Dust and drips from a valve must be kept out of the bearing at the top of a turning holder by a part that rotates with the spindle at up to 30 rpm. Taking the top face of the spindle's collar as zero, the collar is 31.95 mm across and 3.5 mm high with two M2.5 threads right through it, opposite each other and 13.5 mm from the axis; round it the fixed housing has a 36 mm mouth, 4 mm deep down to the bearing, in a flat top 50 mm across at the same height as the collar's face. A clamping nut 19 mm across rises through the middle from 2.2 mm, and a valve 23 mm across sits at 13.5 mm, below which a 17 mm spanner needs at least 8 mm of height; one disc is needed a year.

Sealing without rubbing calls for a labyrinth, which adds no drag to the spindle. The disc is turned from 6061-T6 and anodised blue.

The rim is 50 mm across, like the housing's top, and runs 0.5 mm above it. Below the rim a skirt 35 mm across dips 3 mm into the 36 mm mouth. Anything that gets in under the rim has to go 7 mm inward and then down a 0.5 mm gap, and the skirt still clears the bearing by 1 mm.

Inside the skirt a 32 mm recess fits over the collar and centres the disc.

The rim is 4 mm thick, so its top lies at 4.5 mm and leaves 9 mm for the spanner. That thickness also sinks the heads of two M2.5 countersunk screws. The 19.6 mm bore passes the clamping nut with 0.3 mm a side at its corners, but 1.3 mm at its 17 mm flats.

Drips that run down the nut go through that opening and stand on the collar's face. From there they would creep to the bearing through a bare joint beneath the disc and down the two screw threads. So the disc is bedded on the collar in a thin film of neutral-cure silicone sealant, kept off the threads, and the screws go in with medium thread locker, which seals their threads as well as holding them. The screws draw the disc down hard, so the film doesn't widen the 0.5 mm gap under the rim. After a wet valve the bore is wiped dry with the clamping nut off, because 1.3 mm is too narrow for a cloth.

The model, in FreeCAD:

```python
"""Holder disc. z counts from the foot of the housing: the collar's top face, the brief's zero, is at z = 107 (CONE_TOP)."""

import math

import FreeCAD as App
import Part
from FreeCAD import Vector

CLEAR = {2: 2.4, 2.5: 2.9, 3: 3.4, 4: 4.5, 5: 5.5, 6: 6.6, 8: 9}  # ISO 273, medium
FLAT_HEAD = 2.24  # ISO 10642, in diameters
LEAD_IN = 0.3
BODY_H = 76
CONE_H = 31
CONE_TOP_D = 50
CONE_TOP = BODY_H + CONE_H
DISC_T, DISC_GAP, DISC_BORE = 4, 0.5, 19.6
DISC_SKIRT_D, DISC_SKIRT, DISC_SCREW, DISC_SCREW_X = 35, 3, 2.5, 13.5
SPINDLE_COLLAR_D = 32


def section(points):
    """A half section (r, z) to revolve about Z."""
    points = [Vector(r, 0, z) for r, z in points]
    return Part.Face(Part.makePolygon(points + points[:1]))


def broken(points):
    """A profile (r, z) in which each corner (r, z, c) is chamfered by c."""
    out = []
    for k, p in enumerate(points):
        if len(p) == 2:
            out.append(p)
            continue
        for q in (points[k - 1], points[(k + 1) % len(points)]):
            share = p[2] / math.dist(p[:2], q[:2])
            out.append((p[0] + (q[0] - p[0]) * share, p[1] + (q[1] - p[1]) * share))
    return out


def turn(profile):
    return section(profile).revolve(Vector(0, 0, 0), Vector(0, 0, 1), 360)


def pair(x, y, z):
    return [Vector(-x, y, z), Vector(x, y, z)]


DISC_UNDER, DISC_TOP = CONE_TOP + DISC_GAP, CONE_TOP + DISC_GAP + DISC_T
DISC_PROFILE = broken([
    (SPINDLE_COLLAR_D / 2, CONE_TOP - DISC_SKIRT, LEAD_IN), (DISC_SKIRT_D / 2, CONE_TOP - DISC_SKIRT, LEAD_IN), (DISC_SKIRT_D / 2, DISC_UNDER), (CONE_TOP_D / 2, DISC_UNDER),
    (CONE_TOP_D / 2, DISC_TOP, 0.5), (DISC_BORE / 2, DISC_TOP, LEAD_IN), (DISC_BORE / 2, CONE_TOP), (SPINDLE_COLLAR_D / 2, CONE_TOP)])

part = turn(DISC_PROFILE)  # bedded on the collar in silicone sealant, with thread locker on the screws

# Screw holes, with a 90 degree countersink
r = CLEAR[DISC_SCREW] / 2
sink_r = FLAT_HEAD * DISC_SCREW / 2
depth = DISC_GAP + DISC_T
for p in pair(DISC_SCREW_X, 0, DISC_TOP):
    hole = Part.makeCylinder(r, depth, p - Vector(0, 0, depth))
    sink = Part.makeCone(r, sink_r, sink_r - r, p - Vector(0, 0, sink_r - r))
    part = part.cut(hole).cut(sink)

result = part.removeSplitter()
Part.show(result)
```
